A mattress test rig of 450 kg, with a 30 kg bed on it, needs three supports between its steel frame and a laboratory floor that must not be scratched. We build one rig a year, so three pieces.

Two of them lie under cross tubes 50 mm wide and 1,900 long. Outside these tubes run the frame's side rails, also 50 wide, with their outer faces 2,000 apart. The third is crossed only by two rails 50 wide, 910 apart between centres. It may carry half the weight, 2.4 kN. Steel lugs lie on its top, and their 5 mm screws, which cut their own thread, go 32 deep, 380 either side of its middle and 20 either side of its centre line. All three must be alike. The room is dry.

The floor must not be scratched and the screws cut their own thread, so I use pine, sawn to length and left bare in the dry room.

The length is 2,000 mm, which carries the side rails over their full width. The section is 70 wide and 65 high. The width leaves 15 mm of wood outside each row of screws, and 20 mm more than the 50 mm tubes need. The height leaves 33 mm under the screw tips, so they can't reach the floor.

The third piece is the worst loaded. Two rails on it bear on 2 x 50 x 70 = 7,000 mm², and 2,400 / 7,000 = 0.34 MPa is little for pine across the grain. The screws need no holes made beforehand, so all three are plain lengths.

The model, in build123d:

```python
"""Sleeper."""

import math
from typing import NamedTuple
from build123d import *

PZ = (0, 0, 1)


class Bar(NamedTuple):
    """A sawn length of stock, from 0 along its axis."""
    axis: str
    section: dict
    length: float
    holes: list = []


def oblong(x0, x1, y0, y1, r=0):
    return [(x0, y0, r), (x1, y0, r), (x1, y1, r), (x0, y1, r)]


TUBE_W = 50
SLEEPER_W = 70
SLEEPER_H = 65
POST_X = 975
OUTER_X = POST_X + TUBE_W / 2
SLEEPER = Bar("X", {"type": "rect", "w": SLEEPER_W, "h": SLEEPER_H}, 2 * OUTER_X)
ALONG = {"X": Plane.YZ, "Y": Plane.ZX, "Z": Plane.XY}
CUT = Mode.SUBTRACT


def sketch(corners):
    """A face on z = 0 through corners (x, y) or (x, y, radius)."""
    face = Face(Wire.make_polygon([c[:2] for c in corners]))
    face = face if face.normal_at().Z > 0 else -face
    for x, y, r in (c for c in corners if len(c) > 2 and c[2]):
        face = face.fillet_2d(r, [face.vertices().sort_by_distance((x, y, 0))[0]])
    return face


def disc(d):
    return Face(Wire.make_circle(d / 2))


def stock(bar):
    """The section of a sawn bar, at its start."""
    s = bar.section
    w, h, t, r = (s.get(key, 0) for key in ("w", "h", "wall", "r"))
    if s["type"] == "round":
        face = disc(s["d"])
    elif s["type"] == "angle":
        face = sketch([(0, 0), (w, 0), (w, t), (t, t), (t, h), (0, h)])
    elif s["type"] == "channel":
        face = sketch([(-w / 2, 0), (w / 2, 0), (w / 2, h), (w / 2 - t, h), (w / 2 - t, t), (t - w / 2, t), (t - w / 2, h), (-w / 2, h)])
    else:
        face = sketch(oblong(-w / 2, w / 2, -h / 2, h / 2, r))
        if s["type"] == "box":
            face = Face(face.outer_wire(), [sketch(oblong(t - w / 2, w / 2 - t, t - h / 2, h / 2 - t, r - t)).outer_wire()])
    return ALONG[bar.axis] * face


def spin(points, at=(0, 0, 0), along=PZ, mode=Mode.ADD):
    """Revolves the outline (radius, height) about a line."""
    add(Plane(at, z_dir=along) * Solid.revolve(Face(Wire.make_polygon([(r, 0, z) for r, z in points])), 360, Axis.Z), mode=mode)


def drill(holes):
    """Each hole with its mouth, its thread at the major diameter, and the drill's point."""
    for h in holes:
        r, core = h.d / 2, (h.core if h.thread else h.d) / 2
        mouth = [(h.sink / 2, 0), (r, h.sink / 2 - r)] if h.sink else [(r, 0)]
        thread = [(r, h.thread), (core, h.thread)] if h.thread else []
        spin([(0, 0), *mouth, *thread, (core, h.depth), (0, h.depth + core * math.tan(math.radians(31)) * (not h.flat))], h.at, h.along, CUT)


bar = SLEEPER

with BuildPart() as part:
    extrude(stock(bar), bar.length, dir=ALONG[bar.axis].z_dir)
    drill(bar.holes)

result = part.part
```
